- Joins the two outlets in a small fluid tank to one limp hose. The hose's weighted end follows the fluid whichever way the robot turns on the window.
- Datum: the tank's inner floor, midway between the outlets.
- Outlets: 1.4 mm holes at 6.5 mm to either side.
- A ring on the floor, 1 mm high, leaves a round-ended space of 22.2 x 9.2 mm, long side along the line of the outlets. It has a 3 mm gap at one end.
- Hose: silicone, 2 mm bore, 3 mm outside; it has to bend over freely.
- Tank roof: 23 mm above the floor.
- Floor material: ABS. Only pump suction acts, in water with cleaner.
- One per robot, 200,000 a year.

A separate hose for each outlet would put two weights in a small tank, where they could tangle. One cap over both outlets needs only one.

The cap is a round-ended shell, 22 x 9 mm and 3.2 mm high, with 1.2 mm walls. That leaves a channel 2 mm high between the outlets. It drops into the ring with 0.1 mm play and is glued; ABS on ABS bonds well.

Over one outlet stands a 3.3 mm spigot with a 1.4 mm bore. The 2 mm hose stretches over it and grips. The spigot ends 7.2 mm above the floor, so some 16 mm remain under the roof for the hose to bend.

Everything draws straight up or down, so the mould is simple. It parts at the cap's rim, and the gate's mark falls in the ring's gap.

The model, in CadQuery:

```python
"""Pickup. A cap over both outlets. Its plain spigot takes a limp hose, whose sinker follows the fluid however the robot is turned.

The origin is the robot's: the brief's datum lies at (77, 84.5, 34.1), and the outlets lie along y.
"""

import cadquery as cq

TANK_Z = 32.5
TANK_WALL = 1.6
TANK_OUTLETS = [(77, 78), (77, 91)]
PICKUP = (22, 9, 3.2)
PICKUP_TOP = 41.3

PICKUP_AT = TANK_OUTLETS[0][0], (TANK_OUTLETS[0][1] + TANK_OUTLETS[1][1]) / 2

(length, width, height), floor = PICKUP, TANK_Z + TANK_WALL

cap = (
    cq.Workplane("XY", origin=(*PICKUP_AT, floor))
    .slot2D(length, width, 90)
    .extrude(height, taper=1)
)
spigot = (
    cq.Workplane("XY", origin=(*TANK_OUTLETS[0], floor + height))
    .circle(3.3 / 2)
    .extrude(PICKUP_TOP - floor - height, taper=0.6)
)
cavity = (
    cq.Workplane("XY", origin=(*PICKUP_AT, floor))
    .slot2D(length - 2.4, width - 2.4, 90)
    .extrude(height - 1.2, taper=1)
)
bore = (
    cq.Workplane("XY", origin=(*TANK_OUTLETS[0], floor))
    .circle(1.4 / 2)
    .extrude(PICKUP_TOP - floor)
)

result = cap.union(spigot).cut(cavity).cut(bore)
```
